Two thin round rails run under the base of a packaging machine, close to the floor, and each machine has two brackets that carry them. We need 40 brackets a year. Take the first rail's centre as datum: it lies 50 mm above the floor. The second rail is 68 mm further in and 14 mm higher. Both are painted 12 mm steel bars of 1.6 kg, and must not slide lengthwise. The base beam's flat underside is 65 mm above the datum; it is 6 mm steel and can be reached from above. Nobody stands on the rails, but a foot may knock them. The floor is washed now and then.

Both rails and the beam cross one upright plane, so a single flat plate can join all three without a bend or a weld. I laser-cut it from mild steel and paint it. The plate is 98 by 77 mm, and its top edge bears on the beam.

The load is only a few kilograms, so the screws set the thickness. Two M6 screws come down through the beam into the top edge. In 15 mm plate they leave 4.5 mm of steel on each side of the thread.

The two holes are 12.5 mm, because painted bars don't enter holes of 12 mm: with up to 0.1 mm of paint on each surface, a bar grows to 12.2 mm and such a hole shrinks to 11.8 mm. Drilled out to 12.5 mm after cutting, a hole still measures 12.3 mm under its paint, and the bars slide in from the end. An M6 set screw from each side edge can lock its bar. The edges stand 7.75 and 9.75 mm outside the holes, which gives those threads at least one diameter.

The laser can't cut the four M6 threads, and without them the plate can't be fastened. They are drilled and tapped in the middle of the plate's thickness: two in the top edge, 20 and 55 mm in from the datum and 12 mm deep, and one from each side edge through to its hole, level with the bar's centre.

The model, in FreeCAD:

```python
"""Kick hanger."""

import FreeCAD as App
import Part
from FreeCAD import Vector
from math import radians, tan

Y = Vector(0, 1, 0)
PITCH = {4: 0.7, 5: 0.8, 6: 1, 8: 1.25, 10: 1.5, 12: 1.75, 16: 2, 20: 2.5, 32: 1.5}
CLEAR = 115
KICK_Z = 50


def screw_holes(part, piece):
    """Drills a piece for the screws listed in HOLES."""
    drills = []
    for mouth, inward, d, depth, thread in HOLES[piece]:
        mouth, inward = Vector(*mouth), Vector(*inward)
        drill = Part.makeCylinder(d / 2, depth, mouth, inward)
        if thread == "blind":
            core, bottom = (d - PITCH[d]) / 2, depth + 3 * PITCH[d]
            drill = drill.multiFuse([
                Part.makeCylinder(core, bottom - depth, mouth + inward * depth, inward),
                Part.makeCone(core, 0, core / tan(radians(59)), mouth + inward * bottom, inward),
            ])
        drills.append(drill)
    return part.cut(drills)


def make_kick_hanger():
    """Carries the kick rails."""
    width, thickness, height = 84 + 14, 15, CLEAR - KICK_Z + 12
    part = Part.makeBox(width, thickness, height, Vector(-14, 0, -12))
    corners = [e for e in part.Edges if abs(e.Length - thickness) < 1e-6]
    part = part.makeFillet(4, corners)
    for x, z in [(0, 0), (68, 14)]:  # a painted 12 mm rail slides in
        part = part.cut(Part.makeCylinder(12.5 / 2, thickness + 2, Vector(x, -1, z), Y))
    return screw_holes(part, "Kick hanger")


HOLES = {}
HOLES["Kick hanger"] = [  # M6 threads, drawn at their full diameter: mouth, way in, diameter, depth, kind
    ((20, 7.5, CLEAR - KICK_Z), (0, 0, -1), 6, 12, "blind"),  # screws from the beam
    ((55, 7.5, CLEAR - KICK_Z), (0, 0, -1), 6, 12, "blind"),
    ((-14, 7.5, 0), (1, 0, 0), 6, 10, "through"),  # set screws that lock the rails
    ((84, 7.5, 14), (-1, 0, 0), 6, 12, "through"),
]

result = make_kick_hanger()
Part.show(result)
```
